Body of a three-finger pneumatic gripper, 600 a year: cylinder, jaw guide and robot mount. From its mounting face (Z 0), a 125 mm piston works between Z 17.5 and 60 at 0.6 MPa; its 24.95 mm rod takes a 25×32×4 lip seal and carries three wings, 21.6 wide to radius 49, that sweep Z 73.5 to 112 under an 81.7×1.5 mm cover, held by three M4×10 countersunk screws on a 62 mm circle, midway between the jaws; a 128.9 mm cap rests at Z 10 on a 130×4 DIN 472 ring. Jaws at 0°, 120° and 240° slide 16 mm on flanges 40×17.95, soles at Z 84, under 21.95 necks, each loaded with 1,584 N at Z 172; the adapter has a 130 mm spigot and, on a 148 mm circle, three bolts (M10 from the front, M12 from behind) with a 10 mm dowel midway between two, and two R 3/8 fittings and two 6.2×5 mm magnetic switches go outside.

Pressure, sliding jaws and low weight on a robot point to 6061-T6, hard anodised. The blank is an extrusion, because the undercut switch grooves run the full length. Everything concentric is turned from both ends; slots and pockets are milled.

The wall between cylinder and wing pocket is 13 mm thick. It holds the rod seal, with a guiding land on each side. The T-slots are cut 22.04 mm at the neck and 18.04 mm high, so the coat leaves about 0.06 mm of play. A 1 mm relief in the slot's floor leaves two lands for the jaw.

Below Z 24 the cylinder opens to 128 mm, so the piston's seal goes in past the lower air drilling unsqueezed, and a ramp then leads it into the bore. The mounting holes are 11 mm from the front and end in M12 threads at the base, whose 10.2 mm core still passes an M10 bolt. The thinnest wall, 1 mm, lies between those threads and the ring groove.

The part in CadQuery (millimetres):

```python
"""Body. Origin in the middle of the mounting face; a jaw slot runs along +X."""

from math import cos, radians, sin, sqrt, tan
import cadquery as cq

JAW_ANGLES = (0, 120, 240)
BURR = 0.3
EDGE = 0.5
COAT = 0.04  # the body's fits are cut so much wider, and hard anodising takes 0.025 back
BODY_D, BODY_H = 166, 114
TOP_D, BEVEL_H = 147, 6
RECESS_D, RECESS_DEPTH = 82 + COAT, 1.5  # 82 H8
RECESS_Z = BODY_H - RECESS_DEPTH
BORE_D, ROOF_Z = 125, 60
PILOT_D, PILOT_DEPTH = 130 + COAT, 6  # 130 H9 pilot for the wrist adapter
RING_GROOVE_D, RING_GROOVE_W = 134, 4.15  # DIN 472, 130 x 4
SEAT_D, SHOULDER_Z = 129 + COAT, 16.5  # the cap's seat, which ends in a stop at 45 degrees
ENTRY_D, ENTRY_Z, BORE_Z = 128, 24, 27  # the piston seal passes the opening port unsqueezed, then a ramp leads it into the bore
SEAL_RAMP, RAMP_ANGLE = 2, 20  # lead-in for seals
ROD_D = 25
ROD_BORE_D = ROD_D + COAT  # guides the chromed shank on two lands; the piston's rim is the second guide
ROD_GROOVE_D = 32
ROD_GROOVE_W = 4.5
ROD_GROOVE_Z = 65
POCKET_D, POCKET_Z = 50, 73  # cam pocket
LOBE_END, LOBE_CORNER = 57, 8.5  # room for the cam's wings
SLOT_Z, SLOT_W, SLOT_H = 84, 41, 18
NECK_W, RELIEF_DEPTH = 22, 1
GUIDE_W, GUIDE_ROOF_Z = NECK_W + COAT, SLOT_Z + SLOT_H + COAT
LIP_CHAMFER = 0.4  # clears the root of the jaw's neck
MOUNT_CIRCLE, MOUNT_ANGLE = 148, 60
MOUNT_POCKET_W, MOUNT_POCKET_Z, MOUNT_HOLE_D = 17.5, 79, 11
MOUNT_THREAD, MOUNT_THREAD_DEPTH, MOUNT_CORE_D, MOUNT_STEP_Z = 12, 24, 10.2, 30
DOWEL_D, DOWEL_DEPTH, DOWEL_ANGLE = 10 + COAT, 8, 120  # 10 H9
SPREAD = 20  # of grooves and ports, to each side of a mounting hole
GROOVE_ANGLES = [MOUNT_ANGLE + jaw + side * SPREAD for jaw in JAW_ANGLES[:2] for side in (-1, 1)]
GROOVE_FLOOR_R, GROOVE_LIP_R, GROOVE_LAND_R = 68.4, 72.6, 76.4
GROOVE_W, GROOVE_NECK_W, GROOVE_LAND_W = 6.5, 5.5, 12
PORT_THREAD = 16.66
PORT_SPOT_D, PORT_SPOT_CORNER, PORT_FACE_R = 23, 1, 81.5
PORT_THREAD_DEPTH, PORT_CORE_D, PORT_DEPTH = 13.5, 15, 15.6  # 11.5 of full thread (ISO 7-1 asks 11.4) and a bottoming tap's lead
PASSAGE_D, PASSAGE_END_R = 5, 55  # the closing port's drilling runs on as a channel in the cylinder's roof
SHUT_PORT = (MOUNT_ANGLE + JAW_ANGLES[2] - SPREAD, 61)  # angle, height
OPEN_PORT = (MOUNT_ANGLE + JAW_ANGLES[2] + SPREAD, 21)
SCREW_CIRCLE = 62
SCREW_D = 4
BODY_CSK_D = 6.8
SCREW_THREAD_DEPTH, SCREW_CORE_D, SCREW_CORE_DEPTH = 10.5, 3.3, 12.5  # 9.5 of full thread and the tap's lead
RAMP = SEAL_RAMP * tan(radians(RAMP_ANGLE))


def polar(r, angle, z=0):
    return (r * cos(radians(angle)), r * sin(radians(angle)), z)


def groove_outline():
    """One side of a switch groove (r, across), from its floor out to the body's skin."""
    lean = GROOVE_LAND_R - GROOVE_LAND_W / 2
    mouth = (sqrt(BODY_D**2 / 2 - lean**2) - lean) / 2
    return [(GROOVE_FLOOR_R, GROOVE_W / 2), (GROOVE_LIP_R, GROOVE_W / 2), (GROOVE_LIP_R, GROOVE_NECK_W / 2),
            (GROOVE_LAND_R, GROOVE_NECK_W / 2), (GROOVE_LAND_R, GROOVE_LAND_W / 2), (lean + mouth, mouth)]


def body_bore():
    """The body's turned inside (r, z), from the base to the top of the rod bore."""
    pilot, seat, entry, bore, rod = PILOT_D / 2, SEAT_D / 2, ENTRY_D / 2, BORE_D / 2, ROD_BORE_D / 2
    ring = PILOT_DEPTH + RING_GROOVE_W
    return [(pilot + RAMP, 0), (pilot, SEAL_RAMP), (pilot, ring), (seat, ring + SEAL_RAMP), (seat, SHOULDER_Z), (entry, SHOULDER_Z + seat - entry),
            (entry, ENTRY_Z), (bore, BORE_Z), (bore, ROOF_Z), (rod + BURR, ROOF_Z), (rod, ROOF_Z + BURR), (rod, POCKET_Z)]


def body_pocket():
    """The plate recess and cam pocket (r, z), from the top face down to the rod bore."""
    pocket, rod = POCKET_D / 2, ROD_BORE_D / 2
    return [(RECESS_D / 2 + BURR, BODY_H), (RECESS_D / 2, BODY_H - BURR), (RECESS_D / 2, RECESS_Z), (pocket + EDGE, RECESS_Z),
            (pocket, RECESS_Z - EDGE), (pocket, POCKET_Z), (rod + EDGE, POCKET_Z), (rod, POCKET_Z - EDGE)]


spot_face = cq.Workplane("XY").circle(PORT_SPOT_D / 2).extrude(PORT_DEPTH).edges("<Z").fillet(PORT_SPOT_CORNER)

# Turned shape: bevel, plate recess, cam pocket, rod bore, cylinder and cap seat
profile = [*body_bore()[:-1], *body_pocket()[::-1], (TOP_D / 2, BODY_H), (BODY_D / 2, BODY_H - BEVEL_H),
           (BODY_D / 2, EDGE), (BODY_D / 2 - EDGE, 0)]
body = cq.Workplane("XZ").polyline(profile).close().revolve(360, (0, 0), (0, 1))

# Grooves for the retaining ring and the rod seal
body = body.cut(cq.Workplane("XY", origin=(0, 0, PILOT_DEPTH)).circle(RING_GROOVE_D / 2).extrude(RING_GROOVE_W))
body = body.cut(cq.Workplane("XY", origin=(0, 0, ROD_GROOVE_Z)).circle(ROD_GROOVE_D / 2).extrude(ROD_GROOVE_W))

# Switch grooves with flared mouths
side = groove_outline()
side.append((side[-1][0] + 2, side[-1][1] + 2))
groove = cq.Workplane("XY").polyline([(r, -across) for r, across in side] + side[::-1]).close().extrude(BODY_H)
for angle in GROOVE_ANGLES:
    body = body.cut(groove.rotate((0, 0, 0), (0, 0, 1), angle))

# T-slots with their floor relief, and the lobes for the cam's wings
neck, wide, roof = GUIDE_W / 2, SLOT_W / 2, GUIDE_ROOF_Z
side = [(neck, SLOT_Z - RELIEF_DEPTH), (neck, SLOT_Z), (wide, SLOT_Z), (wide, roof), (neck + LIP_CHAMFER, roof), (neck, roof + LIP_CHAMFER), (neck, BODY_H)]
slot = cq.Workplane("YZ").polyline(side + [(-across, z) for across, z in side[::-1]]).close().extrude(BODY_D)
lobe = (
    cq.Workplane("XY", origin=(LOBE_END / 2, 0, POCKET_Z))
    .rect(LOBE_END, GUIDE_W)
    .extrude(SLOT_Z - POCKET_Z)
    .edges("|Z")
    .fillet(LOBE_CORNER)
)
for angle in JAW_ANGLES:
    body = body.cut(slot.rotate((0, 0, 0), (0, 0, 1), angle))
for angle in JAW_ANGLES:
    body = body.cut(lobe.rotate((0, 0, 0), (0, 0, 1), angle))

# Mounting pockets and holes, dowel hole
pocket_floor = cq.Workplane("XY", origin=(0, 0, MOUNT_POCKET_Z))
body = body.cut(
    pocket_floor.polarArray(MOUNT_CIRCLE / 2 + MOUNT_POCKET_W / 2, MOUNT_ANGLE, 360, 3)
    .slot2D(2 * MOUNT_POCKET_W, MOUNT_POCKET_W)
    .extrude(BODY_H)
)
body = (
    body.edges()
    .filter(lambda e: e.geomType() == "CIRCLE" and abs(e.Center().z - MOUNT_POCKET_Z) < BURR and e.radius() > MOUNT_CIRCLE / 2)
    .chamfer(BURR)
)
body = (
    body.copyWorkplane(pocket_floor)
    .polarArray(MOUNT_CIRCLE / 2, MOUNT_ANGLE, 360, 3)
    .cskHole(MOUNT_HOLE_D, MOUNT_HOLE_D + 2 * BURR, 90, MOUNT_POCKET_Z - MOUNT_STEP_Z)
    .copyWorkplane(pocket_floor)
    .polarArray(MOUNT_CIRCLE / 2, MOUNT_ANGLE, 360, 3)
    .hole(MOUNT_CORE_D)
)
for angle in JAW_ANGLES:
    base = cq.Workplane(cq.Plane(polar(MOUNT_CIRCLE / 2, MOUNT_ANGLE + angle), (1, 0, 0), (0, 0, -1)))
    body = body.copyWorkplane(base).cskHole(MOUNT_THREAD, MOUNT_THREAD + 2 * EDGE, 90, MOUNT_THREAD_DEPTH)
base = cq.Workplane(cq.Plane(polar(MOUNT_CIRCLE / 2, DOWEL_ANGLE), (1, 0, 0), (0, 0, -1)))
body = body.copyWorkplane(base).cskHole(DOWEL_D, DOWEL_D + 2 * EDGE, 90, DOWEL_DEPTH)

# Threads for the centre plate
recess_floor = cq.Workplane("XY", origin=(0, 0, RECESS_Z))
body = (
    body.copyWorkplane(recess_floor)
    .polarArray(SCREW_CIRCLE / 2, MOUNT_ANGLE, 360, 3)
    .cskHole(SCREW_D, BODY_CSK_D, 90, SCREW_THREAD_DEPTH)
    .copyWorkplane(recess_floor)
    .polarArray(SCREW_CIRCLE / 2, MOUNT_ANGLE, 360, 3)
    .hole(SCREW_CORE_D, SCREW_CORE_DEPTH)
)

# Air ports: spot face, thread, and drilling into the cylinder
for angle, z in (SHUT_PORT, OPEN_PORT):
    port = cq.Workplane(cq.Plane(polar(PORT_FACE_R, angle, z), polar(1, angle + 90), polar(1, angle)))
    body = (
        body.cut(cq.Workplane(obj=spot_face.val().moved(port.plane.location)))
        .copyWorkplane(port)
        .cskHole(PORT_THREAD, PORT_THREAD + 2 * EDGE, 90, PORT_THREAD_DEPTH)
        .copyWorkplane(port)
        .hole(PORT_CORE_D, PORT_DEPTH)
        .copyWorkplane(port)
        .hole(PASSAGE_D, PORT_FACE_R - PASSAGE_END_R)
    )

result = body
```
